The handset's on-off switch is a bought slide switch on the circuit board, too deep for a finger to reach. Design the piece that works it from outside.

Heights count from the board. The switch's lever is 4 mm long in the direction of travel and 3 mm wide; it stands from 8 to 12 mm high and moves 2 mm either side of the middle. Above it the case has a sunk well, 11.6 × 7.3 mm, whose floor lies between 13.8 and 15 mm. The floor has a slot 9.3 mm long and 5.1 mm wide. The face around the well is at 17.8 mm.

The switch must not be knocked on in a bag, and no one should see into the case at either end of travel. The piece drops onto the lever before the case goes on. One per handset, 100,000 a year.

I make a knob, a skirt and a socket in one ABS moulding, trapped between lever and case, so it needs no fastening.

The skirt sets the length. To cover a 9.3 mm slot through 4 mm of travel it must be at least 13.3 mm long. At 13.6 mm it would lap the slot by only 0.15 mm at either end of travel, of which the socket's play can take 0.1 mm, and at 6 mm wide it would lap the sides by 0.45 mm; through a gap of 0.6 mm above it, a slanting look would pass at both. So I make it 15 mm long and 7 mm wide, which leaves a lap of at least 0.75 mm at the ends and 0.85 mm at the sides. It is 1 mm thick and its top lies at 13.5 mm, leaving 0.3 mm under the well's floor, so it slides without rubbing. Only a look within 22° of the face could pass that gap, and the knob or the well's wall stands in its way.

The knob is 4.3 mm square at its top and passes the slot with play. It ends 0.3 mm below the surrounding face, at 17.5 mm over its three ridges, because face down the piece drops 0.3 mm along the lever, until the skirt meets the well's floor. A knob level with the face would then stand that far proud, where a bag can catch it; this one comes level at most. So a bag can't easily catch it either way up, but a fingertip in the well can.

Below, a socket of 4.2 by 3.2 mm takes the top 2.8 mm of the lever, with 0.2 mm of play. A small core hole runs up into the knob against sinking.

The part in CadQuery (millimetres):

```python
"""Slider. It moves along x; z = 0 lies 4 mm above the board."""

import math
import cadquery as cq

DRAFT = 1
PLAY = 0.2
FACE_Z = 14
SLIDER_KNOB = 4.5
SLIDER_SKIRT = 15
LARGE_SLIDE = (12.7, 6.9, 8, (4, 3, 4), 4, 4.7)
PANEL_Z = -4


def lean(height, angle):
    return abs(height) * math.tan(math.radians(angle))


def rib(w, l, tip, root, draft=DRAFT):
    """A square rib or pocket along z: w by l at its tip, wider by the draft toward its root."""
    more = 2 * lean(root - tip, draft)
    return (
        cq.Workplane("XY", origin=(0, 0, tip))
        .rect(w, l)
        .workplane(offset=root - tip)
        .rect(w + more, l + more)
        .loft(ruled=True)
    )


height, (lx, ly, lz) = LARGE_SLIDE[2:4]
top = PANEL_Z + height + lz
slider = (
    rib(SLIDER_KNOB - 0.2, SLIDER_KNOB - 0.2, FACE_Z - 0.8, top + 1.5)  # low enough to stay within the face when it drops
    .union(rib(SLIDER_SKIRT, ly + 4, top + 1.5, top + 0.5, 0))
    .union(rib(lx + 2.2, ly + 2.2, top - 2.8, top + 0.5))
    .cut(rib(lx + PLAY, ly + PLAY, top, top - 2.8, 0))
    .cut(rib(1.8, 1.8, FACE_Z - 2.3, top))
)
ridge = rib(0.6, SLIDER_KNOB - 0.8, FACE_Z - 0.5, FACE_Z - 0.8, 15)
for x in (-1.4, 0, 1.4):  # ridges for the finger
    slider = slider.union(ridge.translate((x, 0, 0)))

result = slider
```
